- Joins a bar's CO2 supply line to a valve inside an appliance. Liquid at up to 120 bar. Distances are from the valve's port face.
- Valve port: G1/8 parallel, 8 mm deep. Sealed by a bonded washer, 2 mm thick, Ø15.9 mm outside and Ø10.4 mm in the bore, whose rubber lip, Ø8.3 mm inside, should keep it on this part during assembly.
- Supply line: male G1/4; needs 12 mm of full thread and a flat Ø21.6 mm face (ISO 1179-1).
- Rear wall: outer face at 18.3 mm, with a Ø27.5 mm hole on the same axis.
- Users connect the line from outside; that torque must not reach the valve.
- Houses a sintered filter disc, 8 x 2 mm.
- 2,000 a year.

Torque from the supply line has to be held outside the wall, so the body is a hexagon that reaches through it. It is 22 mm long and stands 5.7 mm out for a second spanner. The 7/8 in bar, 22.22 mm across flats, is the section that just holds the Ø21.6 mm face, and its corners pass the wall's hole.

Stainless 303 hexagon bar is sawn and turned from both ends. The socket has 15.5 mm of G1/4 thread, then a pocket at its floor where the filter is pressed in.

The nose carries G1/8 and reaches 7 mm into the port, 1 mm short of its floor. Behind the thread, a relief of Ø8.2 x 2 mm takes the washer's lip, so the washer can't drop off. Pressure inside the washer pulls with about 1,020 N; the relief, bored 3 mm, carries it at 22 MPa.

The model, in CadQuery:

```python
"""Inlet connector. G1/8 into the valve, tightened by torque at any angle; G1/4 for the supply line; the filter sits at the socket's floor. z = 0 is the hexagon's inner face, 2 mm out from the valve's port face; +z points out through the wall."""

from math import cos, radians, tan
import cadquery as cq

LEAD_IN = 0.7
G8_D = 9.73
G4_D = 13.16
INLET_AF, INLET_L, INLET_NOSE, INLET_BORE, INLET_CHAMFER = 22.22, 22, 9, 3, 30  # 7/8 in hexagon
INLET_SOCKET_D, INLET_SOCKET_L, INLET_THREAD_L, INLET_FACE_D = 11.8, 17.6, 15.5, 21.6  # ISO 1179-1 port G1/4: 12 of full thread
INLET_RELIEF_D, INLET_RELIEF_W, FILTER_D, FILTER_H = 8.2, 2, 8, 2

face, run = INLET_FACE_D / 2, 2.5
rise = run * tan(radians(INLET_CHAMFER))
envelope = (
    cq.Workplane("XZ")
    .polyline([(0, 0), (face, 0), (face + run, rise), (face + run, INLET_L - rise), (face, INLET_L), (0, INLET_L)])
    .close()
    .revolve(360, (0, 0, 0), (0, 1, 0))
)

inlet = (
    cq.Workplane("XY")
    .polygon(6, INLET_AF / cos(radians(30)))
    .extrude(INLET_L)
    .intersect(envelope)
    .faces("<Z").workplane()
    .circle(INLET_RELIEF_D / 2)
    .extrude(INLET_RELIEF_W)
    .faces("<Z").workplane()
    .circle(G8_D / 2)
    .extrude(INLET_NOSE - INLET_RELIEF_W)
    .faces("<Z").edges()
    .chamfer(LEAD_IN)
)
for d, depth in ((G4_D, INLET_THREAD_L), (INLET_SOCKET_D, INLET_SOCKET_L), (FILTER_D, INLET_SOCKET_L + FILTER_H)):
    inlet = inlet.faces(">Z").workplane().hole(d, depth)

result = inlet.faces(">Z").workplane().hole(INLET_BORE)
```
